The front housing of a serving robot's screen. Datum: the centre of the glass's face; x right for one who faces it, y up, depth d rearward.

- Glass: 178 × 268 × 2 mm, corner radius 35, taped in flush.
- Display behind it: 143 × 229 × 5 mm, centre at y −8. Face camera: 7.8 mm across, at (55, 115).
- Rear housing: meets at d 54, outline 184 × 274 mm, corner radius 38; tapping screws at x ±80, y −14 and 100.
- Electronics frame: seats at d 12; tapping screws at x ±80, y −100 and 83.
- Loudspeakers: one each side, sounding area 66 × 30 mm at y 39, d 30.
- Right side, d 28.6: port at y −58.5 for a USB-A plug with a 16 × 8 mm body. A flush rubber flap, 41.6 × 11.6 mm, closes it with a plug of its own, 28 × 9 mm, and hangs on a 4 mm peg at y −36.5; two pinholes at y −3 and −23.
- Bottom wall: camera view 92 × 19 mm, d 18.
- A 100 N push at the top edge. 1,500 a year.

Glass, display, speakers and a camera all locate on this piece, so I mould it as one deep frame in PC-ABS, with walls of about 3 mm. It tapers by 1 mm a side toward the front for draft.

A 2.8 mm ledge behind the glass carries the tape and has a window 145 × 231 mm for the display. The glass sits in a recess with 0.5 mm round it. The recess is 2.2 mm deep, for the 2 mm glass and a 0.2 mm tape. In a recess only as deep as the glass is thick, the tape would lift the glass 0.2 mm proud. A push on the screen goes through the ledge into the walls.

Four bosses run from the ledge back to d 54 for the rear housing's screws, and four short ones end at d 12 for the frame. All are cored for 3.5 mm tapping screws and point rearward, with the mould's opening.

The side features don't, so the mould has slides. The speaker grilles are nested oval slots, 2 mm wide (the middle one 3 mm), with bridges across them. The flap lies in a shallow rebate round its opening, and the bottom slot has round ends.

CAD program (CadQuery, mm):

```python
"""Bezel. z = 0 is the face of the glass and z points out of it, so depth d is -z."""

import math
import cadquery as cq

SIDES = (-1, 1)
WALL = 3  # mouldings
GAP = 0.5  # round the glass
BOSS_D = 7
PILOT_D = 2.8
HEAD_W, HEAD_H, HEAD_R, HEAD_D = 184, 274, 38, 54
GLASS_T, GLASS_INSET = 2, 3
TAPE_T = 0.2  # under the glass; its room is cut from the ledge's front
LIT_Y = -8
LCD_W = 143
LCD_H = 229
GRILLE_L, GRILLE_W, GRILLE_Y, GRILLE_Z, GRILLE_BAR = 66, 30, 39, -30, 2
PORT_L, PORT_W, PORT_Y, PORT_Z = 42, 12, -53, -28.6
PORT_OPENING, PORT_SHIFT, PORT_NECK = (28, 9), -5.5, 1.8  # it passes the 16 x 8 body of a USB-A plug
ANCHOR_AT = 16.5
ANCHOR_D = 4
PINHOLES, LENS_AT = (-3, -23), (55, 115)
CHIN_SLOT = (92, 19)
CHIN_Z = -18
BEZEL_SCREWS = [(s * 80, y) for s in SIDES for y in (-14, 100)]
FRAME_SCREWS = [(s * 80, y) for s in SIDES for y in (-100, 83)]
FRAME_Z = -12


def tan(degrees):
    return math.tan(math.radians(degrees))


def about(size):
    return -size / 2, size / 2


def pad(width, length, radius, x=0, y=0, z=0):
    """A rounded rectangle centred on (x, y) at height z."""
    return cq.Sketch().rect(width, length).vertices().fillet(radius).moved(cq.Location((x, y, z)))


def taper(d, z0, z1, draft=1):
    """A cone on the z axis, d across at z0, that widens toward z1."""
    height = abs(z1 - z0)
    way = math.copysign(1, z1 - z0)
    return cq.Solid.makeCone(d / 2, d / 2 + height * tan(draft), height, cq.Vector(0, 0, z0), cq.Vector(0, 0, way))


def pilot(floor, mouth, draft=0.3):
    """The cored hole of a screw boss."""
    return taper(PILOT_D + 0.1, mouth, floor, -draft)


def at(points, solid):
    """A copy of the solid at each point."""
    return cq.Workplane().pushPoints(points).eachpoint(lambda loc: solid.moved(loc))


def head_plan(z, inset=0):
    return pad(HEAD_W - 2 * inset, HEAD_H - 2 * inset, HEAD_R - inset, z=z)


LEDGE = -GLASS_T - WALL


def bezel_room():
    return cq.Workplane().placeSketch(head_plan(LEDGE, WALL + 0.9), head_plan(-HEAD_D, WALL)).loft(ruled=True)


def head_side(side, y, z=GRILLE_Z):
    """A plane just inside the bezel's side wall, with x up the screen and its normal outward."""
    return cq.Plane(origin=(side * (HEAD_W / 2 - WALL - 1.2), y, z), xDir=(0, 1, 0), normal=(side, 0, 0))


def bezel_boss_core():
    return taper(3.6, 14 - HEAD_D, 0, 1.5)


bezel = (
    cq.Workplane()
    .placeSketch(head_plan(0, 1), head_plan(-HEAD_D))
    .loft(ruled=True)
    .faces(">Z")
    .edges()
    .fillet(0.8)
    .cut(bezel_room())
    .cut(cq.Workplane().placeSketch(head_plan(0, GLASS_INSET - GAP)).extrude(-GLASS_T - TAPE_T))
    .cut(cq.Workplane().placeSketch(pad(LCD_W + 2, LCD_H + 2, 1, y=LIT_Y)).extrude(LEDGE))
    .cut(cq.Workplane().pushPoints([LENS_AT]).circle(5).extrude(LEDGE))
)

bezel = (
    bezel.union(at(BEZEL_SCREWS, taper(BOSS_D, -HEAD_D, LEDGE + 1, 1.5)))
    .cut(at(BEZEL_SCREWS, pilot(12 - HEAD_D, -HEAD_D)))
    .cut(at(BEZEL_SCREWS, bezel_boss_core()))
    .union(at(FRAME_SCREWS, taper(BOSS_D, FRAME_Z, LEDGE + 1)))
    .cut(at(FRAME_SCREWS, pilot(LEDGE + 1.8, FRAME_Z)))
)

# loudspeaker grille
grille = cq.Sketch()
for k in range(7):
    length = GRILLE_L - 2 * k * GRILLE_BAR
    width = GRILLE_W - 2 * k * GRILLE_BAR - (k == 6) * 3
    grille = grille.slot(length - width, width, mode="s" if k % 2 else "a")
grille = grille.push([(y, 0) for y in about(GRILLE_L - GRILLE_W - 6)]).rect(GRILLE_BAR, GRILLE_W, mode="s").reset()
for side in SIDES:
    bezel = bezel.cut(cq.Workplane(head_side(side, GRILLE_Y)).placeSketch(grille).extrude(2 * WALL))

port_side = head_side(1, 0, PORT_Z)
bezel = bezel.cut(
    cq.Workplane(port_side).placeSketch(pad(*PORT_OPENING, 1, x=PORT_Y + PORT_SHIFT)).extrude(2 * WALL)
).cut(
    cq.Workplane(port_side)
    .pushPoints([(PORT_Y + ANCHOR_AT, 0)])
    .circle(ANCHOR_D / 2)
    .pushPoints([(y, 0) for y in PINHOLES])
    .circle(1)
    .extrude(2 * WALL)
)
bezel = bezel.cut(
    cq.Workplane(head_side(1, PORT_Y, PORT_Z))
    .workplane(offset=PORT_NECK + 0.75)
    .placeSketch(pad(PORT_L, PORT_W, 2.5))
    .extrude(WALL)
)  # the flap lies flush in this rebate
bezel = bezel.cut(
    cq.Workplane("XZ", origin=(0, WALL + 1.2 - HEAD_H / 2, CHIN_Z)).slot2D(*CHIN_SLOT).extrude(2 * WALL)
)

result = bezel
```
